This is the moving plate of a linear stage. Depths are below its top face; x runs along the travel and y across it, from the centre.
- Lift with payload, 5.5 kg: M4 at x -45 and 51, y ±37.5.
- Two moving rails, 250 x 8.3 x 8 mm: seats 8.5 deep, backs at y ±40, M3 at y ±43.5, 25 mm pitch.
- Fixed rails with racks: y ±48.5 to ±58, up to depth 6.5. Their M3 screws (5.5 mm heads, y ±54.5, 25 mm pitch) are tightened with the carriage on.
- Magnet track, 48 mm wide, 1.2 kg: top 9 deep, M3 at x ±7.5, y -16.5 and 13.5.
- Glass scale, 180 x 8 x 1.5 mm: centred on y 30, lower face 15 deep.
- M6 stops at x ±119, y 34.5: 1.7 kN in a runaway (estimate).
- End plates, one on each end: M3 at y ±20, depth 6.5.
- Shipping lock, on the end at x 125: M4 at y -44, depth 4.
- Read head, on the base below the scale: its M2 screws, at y 36, are turned through the carriage with a 1.5 mm key.
- Base's walls: outside y ±58, up to depth 7.5.
- With track and rails, at most 2.5 kg.
- 300 a year.

Weight decides the material. The section of 1190 mm² over 250 mm weighs 0.84 kg in aluminium. In steel it would weigh 2.3 kg, and with the 1.2 kg track that breaks the limit. I mill it from 7075 plate and anodise it.

Over the fixed rails the deck is 6 mm thick and clears their racks by 0.5 mm. Between the moving rails the plate is 14 mm deep. That forms shoulders 5.5 mm high for the rails' backs, cut in one set-up with the seats, and gives the stops 10 mm of thread.

A channel 49 mm wide takes the track. Its four screws sit in counterbores 6 mm deep, so no head stands in the lift's way.

Six holes of 6.5 mm, at x 0 and ±25, let the fixed rails' screws through. The carriage is moved along to reach them, and it bares the rails' end screws in turn.

The scale lies in a step 0.5 mm deep, whose rear edge sets it parallel to the rails. Further M4 and M6 threads in the top take other fixtures.

CAD program (CadQuery, mm):

```python
"""Carriage."""

import cadquery as cq

PITCH = {2: 0.4, 2.5: 0.45, 3: 0.5, 4: 0.7, 5: 0.8, 6: 1}
CLEAR = {2: 2.4, 2.5: 2.9, 3: 3.4, 4: 4.5, 6: 6.6}
HEAD_ROOM = {2: 4.2, 3: 6, 4: 8, 6: 11}


def pm(size):
    return [-size, size]


def row(count, pitch):
    return [(i - (count - 1) / 2) * pitch for i in range(count)]


def at(us, vs):
    return [(u, v) for u in us for v in vs]


LENGTH, WIDTH, HEIGHT = 250, 125, 45
STROKE = 166
WALL_Y = 58
SEAT_Z = 28.5
LIP, DECK, RIB, LAND_Y, CHANNEL_Y = 6.5, 6, 14, 48, 24.5  # the carriage's section
GUIDE_Y = 49
RAIL_BACK = 9
RAIL_H = 8
RAIL_HOLE_Y = 5.5
RAIL_PITCH = 25
LAND = HEIGHT - SEAT_Z - RAIL_H
RAIL_XS = row(10, RAIL_PITCH)
MAGNET = (16, 35, 3.5)
AIR_GAP = 0.5
YOKE_T = 3.5
YOKE_Z = 15.5
COIL_T = 5.5
SPINE_H = COIL_T + 2 * (AIR_GAP + MAGNET[2])
COIL_Z = YOKE_Z + YOKE_T + SPINE_H / 2
TRACK_TOP = 2 * COIL_Z - YOKE_Z
PLATE_SCREW_Y = 20
PLATE_SCREW_Z = -6.5
SCALE, SCALE_Y, SCALE_SUNK = (180, 8, 1.5), 30, 0.5
HEAD_SCREW_Y = 36
ABUTMENT_X = 16
NOSE_L = 15
STOP_Y = 34.5
STOP_D = 10
STOP_X = ABUTMENT_X + NOSE_L + (STOP_D + STROKE) / 2
LOCK_HIGH = (-44, 41)
LIFT_X = 3
BOLT_X, BOLT_Y = 48, 37.5
LIFT_BOLTS = at(pm(BOLT_X), pm(BOLT_Y))

TOP = cq.Workplane("XY")
LAND_FACE = cq.Workplane("YX", origin=(0, 0, -LAND))  # points are (y, x)
RIB_FACE = cq.Workplane("YX", origin=(0, 0, -RIB))  # points are (y, x)
RIGHT_END = cq.Workplane("YZ", origin=(LENGTH / 2, 0, 0))
LEFT_END = cq.Workplane("ZY", origin=(-LENGTH / 2, 0, 0))  # points are (z, y)


def tap(body, face, points, m, depth):
    """Cuts blind threads; each is drilled two pitches deeper."""
    body = body.copyWorkplane(face).pushPoints(points).hole(m, depth)
    return body.copyWorkplane(face).pushPoints(points).hole(m - PITCH[m], depth + 2 * PITCH[m])


def scale_seat():
    """Its rear edge sets the scale parallel to the rails"""
    y0, y1 = CHANNEL_Y - 5, SCALE_Y + SCALE[1] / 2
    return (
        cq.Workplane("XY", origin=(0, (y0 + y1) / 2, -RIB))
        .rect(SCALE[0] + 10, y1 - y0)
        .extrude(SCALE_SUNK)
        .edges("|Z")
        .fillet(4.5)
    )


half = [
    (WIDTH / 2, 0),
    (WIDTH / 2, -LIP),
    (WALL_Y, -LIP),
    (WALL_Y, -DECK),
    (LAND_Y, -DECK),
    (LAND_Y, -LAND),
    (GUIDE_Y - RAIL_BACK, -LAND),
    (GUIDE_Y - RAIL_BACK, -RIB),
    (CHANNEL_Y, -RIB),
    (CHANNEL_Y, TRACK_TOP - HEIGHT),
]
carriage = (
    cq.Workplane("YZ")
    .polyline(half + [(-y, z) for y, z in reversed(half)])
    .close()
    .extrude(LENGTH / 2, both=True)
    .cut(scale_seat())
)

# the top takes screws 6 deep at most
# cross stage
carriage = carriage.copyWorkplane(TOP).pushPoints(at(pm(37.5) + pm(50), pm(50))).hole(6)
# payload
carriage = tap(carriage, TOP, at(pm(25), pm(25)), 4, DECK)
# lift
carriage = tap(carriage, TOP, [(LIFT_X + x, y) for x, y in LIFT_BOLTS], 4, 7.5)
# key way to the read head screws
carriage = carriage.copyWorkplane(TOP).pushPoints([(0, HEAD_SCREW_Y)]).hole(2.5)
# way to the fixed rails' screws
carriage = (
    carriage.copyWorkplane(TOP)
    .pushPoints(at(row(3, RAIL_PITCH), pm(GUIDE_Y + RAIL_HOLE_Y)))
    .hole(6.5)
)
# moving rails
carriage = tap(carriage, LAND_FACE, at(pm(GUIDE_Y - RAIL_HOLE_Y), RAIL_XS), 3, 6)
# magnet track
carriage = (
    carriage.copyWorkplane(TOP)
    .pushPoints(at(pm(7.5), [-16.5, 13.5]))
    .cboreHole(CLEAR[3], HEAD_ROOM[3], 6)
)
# stops
carriage = tap(carriage, RIB_FACE, at([STOP_Y], pm(STOP_X)), 6, 10)
# shipping lock
carriage = tap(carriage, RIGHT_END, [(LOCK_HIGH[0], LOCK_HIGH[1] - HEIGHT)], 4, 7.2)
# end plate
carriage = tap(carriage, LEFT_END, at([PLATE_SCREW_Z], pm(PLATE_SCREW_Y)), 3, 6)
carriage = tap(carriage, RIGHT_END, at(pm(PLATE_SCREW_Y), [PLATE_SCREW_Z]), 3, 6)

result = carriage
```
